- By turning this part, the user sets a robotic mower's cutting height. Nine settings, 36° apart.
- Datum: the dial's axis and the cover's flat top (z 0, up), in the middle setting.
- Cover: bearing hole 14.5 mm, down to z −9. Two lugs at radius 32, 6 high, end the turn; their faces stand 7 mm beyond the ±144° lines.
- Detent: a sprung 5 mm ball at radius 41, angle 90°, stands 1.2 above the cover.
- Shaft: 9.5 mm, top at z −12, with a flat 2.75 from the axis, facing 0°, from z −29 up. It needs 0.1 N m and must fit one way only.
- A trim ring above has a 92 mm hole with its underside at z 14.3. It must keep the dial in.
- Hands may apply 3 N m against the lugs.
- Sun, rain, grit; 100,000 a year.

Sunlight and hands decide for ASA. One injection moulding does every job, gated at the rim that the ring hides.

The face is 91 mm across and fills the ring's hole with 0.5 mm to spare all round. Below it a flange 96 mm across keeps the dial captive. A grip bar 46 mm long crosses a dished centre, so fingers reach its sides. It is cored from below to walls of 2.4 to 2.8 mm, with two webs of 3 to 3.5 mm between the cores, which avoids deep sink marks.

The bar has a pointer: a groove 1 mm wide and 0.5 deep in its top, from the middle to the end that lies at 90° in the middle setting. It leaves 2 mm of wall over the cores. Without it both ends of the bar look alike, and so do the 40 ticks, so settings five steps apart, or 25 mm of cutting height, can't be told from each other.

The nine heights are asked of the trim ring's designer: 20 to 60 mm, rising clockwise in steps of 36°, with 40 at 90°. The ring's three screws are evenly spaced, so it could go on 120° out and show wrong heights. One screw must therefore move round by 10°, with its holes in the cover and the light board.

A ring at radius 41 rests on the cover and carries nine notches for the ball. It is 1.5 mm thick where it joins the 2.5 mm face, since a ring of 4.3 mm would leave a sink mark among the ticks. Its foot is 1.3 mm wide and centred on radius 41, where the ball touches it. The stem turns in the cover's hole with about 0.2 mm of play a side. Its bore is D-shaped, so the shaft enters one way only, and a funnel guides it in.

At 3 N m the stop rib takes 3 / 0.032 = 94 N. It is 14 mm long in the direction of the push and 1.8 thick. With a lever of 8.5 mm that gives 14 MPa, well within ASA's strength, and the shaft is spared.

CAD program (CadQuery, mm):

```python
"""Dial, in the middle setting. The cover's flat top, z 0 in the brief, lies at z 256 (TOWER_Z) here."""

import math
import cadquery as cq

THIN = 2.5
DRAFT = 1
LEAN = math.tan(math.radians(DRAFT))
TOWER_Z = 256
DIAL_R, DIAL_Z, DIAL_TOP, TICKS = 45.5, 271, 285, 40
DIAL_TURN, DETENTS, DETENT_R, DIAL_STOP_R, DIAL_STOP_L = 288, 9, 41, 32, 14
BALL_D = 5
BALL_Z = 254.7


def plate(w, l, r, z, at=(0, 0)):
    """A level rectangle with round corners."""
    sketch = cq.Sketch().rect(w, l)
    if r:
        sketch = sketch.vertices().fillet(r).reset()
    return sketch.moved(cq.Location((at[0], at[1], z)))


def block(w, l, r, root, tip, at=(0, 0), lean=LEAN):
    """A drafted block, w by l at its tip."""
    grow = lean * abs(tip - root)
    return (
        cq.Workplane("XY")
        .placeSketch(plate(w + 2 * grow, l + 2 * grow, r and r + grow, root, at), plate(w, l, r, tip, at))
        .loft(ruled=True)
    )


def post(root, tip, d, lean=LEAN):
    """A drafted boss or cored hole, d across at its tip."""
    height = tip - root
    return cq.Workplane(obj=cq.Solid.makeCone(d / 2 + lean * height, d / 2, height, cq.Vector(0, 0, root)))


def spun(points):
    """A body of revolution about an upright axis, from its radii and heights."""
    return cq.Workplane("XZ").polyline(points).close().revolve(360, (0, 0, 0), (0, 1, 0))


DIAL_STEM_Z = 228
SHAFT_D = 9.5
SHAFT_FLAT = 2.75

dish = DIAL_Z - 7
top = [(0, dish), (14, dish), (33, DIAL_Z), (DIAL_R - 0.1, DIAL_Z), (DIAL_R, DIAL_Z - 1.1), (DIAL_R + 2.57, DIAL_Z - 1.1)]
skirt = [(DIAL_R + 2.6, DIAL_Z - 3), (DETENT_R + 0.75, DIAL_Z - 3), (DETENT_R + 0.65, TOWER_Z), (DETENT_R - 0.65, TOWER_Z), (DETENT_R - 0.75, DIAL_Z - THIN)]  # thin, so that the face shows no sink mark
stem = [(33.4, DIAL_Z - THIN), (14.4, dish - THIN), (7.2, dish - THIN), (6.85, DIAL_STEM_Z), (0, DIAL_STEM_Z)]
dial = spun(top + skirt + stem)

grip = block(9, 46, 3, dish - 1, DIAL_TOP, lean=2 * LEAN).faces(">Z").edges().fillet(1.8)
dial = dial.union(grip.intersect(spun([(0, dish - 1), (14, dish - 1), (33, DIAL_Z - 1), (33, 300), (0, 300)])))
for y, length in ((-14.1, 13), (0, 8.2), (14.1, 13)):
    dial = dial.cut(block(4.4, length, 1.5, dish - 4, DIAL_TOP - THIN, (0, y), 0.6 * LEAN))

# the bore has a flat, so the shaft goes in one way only, and a funnel
bore = post(DIAL_STEM_Z - 1, dish - THIN, SHAFT_D - 0.15, 0.55 * LEAN).intersect(
    block(16, 16, 0, DIAL_STEM_Z - 1, dish, (SHAFT_FLAT - 8.1, 0), 0.55 * LEAN)
)
dial = dial.cut(bore).cut(post(DIAL_STEM_Z - 1, DIAL_STEM_Z + 6, 5, 0.6))

dial = dial.union(block(1.8, DIAL_STOP_L, 0, DIAL_Z - 2, TOWER_Z + 1, (DIAL_STOP_R, 0), 0.6 * LEAN))  # meets the lugs end on

tick = block(4, 0.8, 0, DIAL_Z + 1, DIAL_Z - 0.4, lean=10 * LEAN).val()
dial = dial.cut(cq.Workplane("XY").polarArray(40, 0, 360, TICKS).eachpoint(lambda loc: tick.moved(loc)))
dial = dial.cut(block(0.8, 24, 0, DIAL_TOP + 1, DIAL_TOP - 0.5, (0, 12), 10 * LEAN))  # pointer, from the middle of the grip out through one end

# notches for the detent ball, 5 mm of cutting height apart
apex = BALL_Z + BALL_D / 2 / math.sin(math.radians(55))
half = 5 * math.tan(math.radians(55))
notch = cq.Workplane("YZ").polyline([(0, apex), (-half, apex - 5), (half, apex - 5)]).close().extrude(8).val()
dial = dial.cut(
    cq.Workplane("XY")
    .polarArray(DETENT_R - 4, 90 - DIAL_TURN / 2, DIAL_TURN, DETENTS)
    .eachpoint(lambda loc: notch.moved(loc))
)

result = dial
```
